A lid that holds down meat swings on this stand, which is fixed to a 1.5 mm steel deck with the hinge axis 25 mm above it. The lid's leaf has ears 120 mm apart inside, joined by a 7.94 mm tube that turns in two flanged bushes (bore 8, outside 10, flange 15 x 1 mm), and at 97° open the tip of its tail, 20 mm along the leaf from the axis and 14 mm off it, must come to rest on the stand. Expect 200 N along the axis in use and 50 N pulling the open lid back 273 mm above the axis, with a tray 22 mm ahead of the axis, the deck's edge 14 mm behind it, daily washing, and 1,000 stands a year.

A U folded from 3 mm 304 gives both bearings and the foot in one piece, with no welding. It is laser cut, bent to a 4 mm inside radius, tumbled and passivated. The 10 mm bush seats are drilled after bending, so that they line up.

The stand is 117.2 mm wide: the leaf's 120 mm less two 1 mm flanges and 0.4 mm of play a side. The ears are rounded to 8.5 mm about the axis, which leaves 3.5 mm of steel round each seat.

The rear edge lies 11.5 mm behind the axis, exactly where the leaf's tail arrives at 97°, so the stand is also the stop. Two M6 screws sit 13 mm ahead of the axis, 24.5 mm from that heel. Pulling the open lid back loads each with about 50 x 298 / 24.5 / 2 = 300 N, so the thin deck needs large washers beneath.

CAD program (CadQuery, mm):

```python
"""Hinge stand."""

from math import acos, atan2, cos, hypot, radians, sin
import cadquery as cq

THICK_SHEET = 2
M6_HOLE = 6.6
BUSH_FLANGE_T = 1
TRAY_H = 33
LID_OPEN = 97
RIB_H = 7
LID_GAP = 1  # at the hinge the ribs of the press pads under the lid stay clear of the tray, so that the lid always lands at the front
LID_Z = TRAY_H + LID_GAP + RIB_H
HINGE_Z = 25
HINGE_TAIL = 20
EAR_R = 8.5
LEAF_W = 124
STAND_T, STAND_BEND_R, STAND_FRONT, STAND_SCREW_X, STAND_SCREW_Y = 3, 4, 20, 41, -13
HINGE_PLAY = 0.4
HINGE_BUSH_D = 10
TUBE_L = LEAF_W - 2 * THICK_SHEET
STAND_W = TUBE_L - 2 * (BUSH_FLANGE_T + HINGE_PLAY)
STAND_REAR = (LID_Z - HINGE_Z - THICK_SHEET) * sin(radians(LID_OPEN)) + HINGE_TAIL * cos(radians(LID_OPEN))
SIDES = (-1, 1)


def channel(width, height, length, t, bend_r):
    """A U of sheet that lies along Y on its web."""
    inside = (
        cq.Workplane("XY", origin=(0, 0, t))
        .box(width - 2 * t, length, height, centered=(True, True, False))
        .edges("|Y and <Z")
        .fillet(bend_r)
    )
    return (
        cq.Workplane("XY")
        .box(width, length, height, centered=(True, True, False))
        .edges("|Y and <Z")
        .fillet(bend_r + t)
        .cut(inside)
    )


def hinge_half(width, front, rear, axis_z, t, bend_r, screws, screw_hole):
    """A U on its web, with two ears round the pin at y = 0."""
    root = 4 * t

    def tangent(reach):
        turn = atan2(root - axis_z, reach) + acos(EAR_R / hypot(reach, root - axis_z))
        return EAR_R * cos(turn), axis_z + EAR_R * sin(turn)

    behind, ahead = tangent(rear), (-tangent(front)[0], tangent(front)[1])
    side = (
        cq.Workplane("YZ")
        .polyline([ahead, (-front, root), (-front, 0), (rear, 0), (rear, root), behind])
        .threePointArc((0, axis_z + EAR_R), ahead)
        .close()
        .extrude(width, both=True)
    )
    screw_holes = cq.Workplane("XY").pushPoints(screws).circle(screw_hole / 2).extrude(2 * t, both=True)
    return (
        channel(width, axis_z + 2 * EAR_R, 4 * HINGE_TAIL, t, bend_r)
        .intersect(side)
        .cut(screw_holes)
    )


def stand_blank():
    """The tail of the leaf meets the rear edges of its ears when the lid is open."""
    return hinge_half(STAND_W, STAND_FRONT, STAND_REAR, HINGE_Z, STAND_T, STAND_BEND_R, [(s * STAND_SCREW_X, STAND_SCREW_Y) for s in SIDES], M6_HOLE)


bush_holes = cq.Workplane("YZ", origin=(0, 0, HINGE_Z)).circle(HINGE_BUSH_D / 2).extrude(STAND_W, both=True)

result = stand_blank().cut(bush_holes)
```
